The wheel of a hand tube cutter turns on this pin, which must come out on site with a single screwdriver used from one side. Taking the wheel's plane as zero, the hub has a 5 mm bore and fills the middle 5 mm; the slide's cheeks either side have 5 mm holes, ending at 6.1 mm in a round recess 6 mm across on the screwdriver's side and at 6.0 mm in a slot 6 mm wide on the other. Nothing may stand more than 9 mm from the plane on either side, the wheel's load reaches 2,200 N, and 50,000 are made a year.

Undoing a screw from one side only works if the pin can't spin, so the head is trimmed to two flats 5.85 mm apart and sits in the 6 mm slot. An M3 screw in the other end holds it.

The shank is 12.2 mm long, 0.1 mm more than the distance between the two recess floors. The screw therefore tightens on the pin's end and doesn't squeeze the cheeks on the wheel.

At 4.97 mm the journal has 0.03 mm of play in the hub. The tapped hole weakens it: at the cheek on the screwdriver's side 1,100 N shears 12.3 mm², about 90 MPa, and bending in the middle is about 320 MPa. Case-hardened 16MnCr5 carries that and gives the hub a hard surface to run on.

A headed pin at this volume is cold-headed, then trimmed, tapped, hardened and ground.

The part in CadQuery (millimetres):

```python
"""Axle, drawn from the underside of its head, with z rising toward the screw.

z = 0 here lies 6 mm from the wheel's plane, on the slot's side.
KEY_FLOOR and AXLE_SINK_Z are measured from the wheel's plane.
"""

import cadquery as cq

M3 = (3, 6, 5.6, 2.4)
AXLE_D, AXLE_CHAMFER = 4.97, 0.2
AXLE_HEAD_D, AXLE_FLATS, AXLE_HEAD_H = 7.5, 5.85, 1.5
KEY_FLOOR = -6
M3_CORE, AXLE_TAP_DEPTH, AXLE_DRILL_DEPTH = 2.5, 7, 8
AXLE_SINK_Z = 6.1
AXLE_L = AXLE_SINK_Z - KEY_FLOOR + 0.1  # the screw seats on the axle's end, and does not squeeze the fork

head = (
    cq.Workplane("XY")
    .circle(AXLE_HEAD_D / 2)
    .extrude(-AXLE_HEAD_H)
    .intersect(cq.Workplane("XY").rect(AXLE_HEAD_D + 1, AXLE_FLATS).extrude(-AXLE_HEAD_H))
)

axle = (
    cq.Workplane("XY")
    .circle(AXLE_D / 2)
    .extrude(AXLE_L)
    .faces(">Z")
    .edges()
    .chamfer(AXLE_CHAMFER)
    .union(head)
    .faces(">Z")
    .workplane(origin=(0, 0, AXLE_L))
    .hole(M3[0], AXLE_TAP_DEPTH)
    .faces(">Z")
    .workplane(origin=(0, 0, AXLE_L))
    .hole(M3_CORE, AXLE_DRILL_DEPTH)
)

result = axle
```
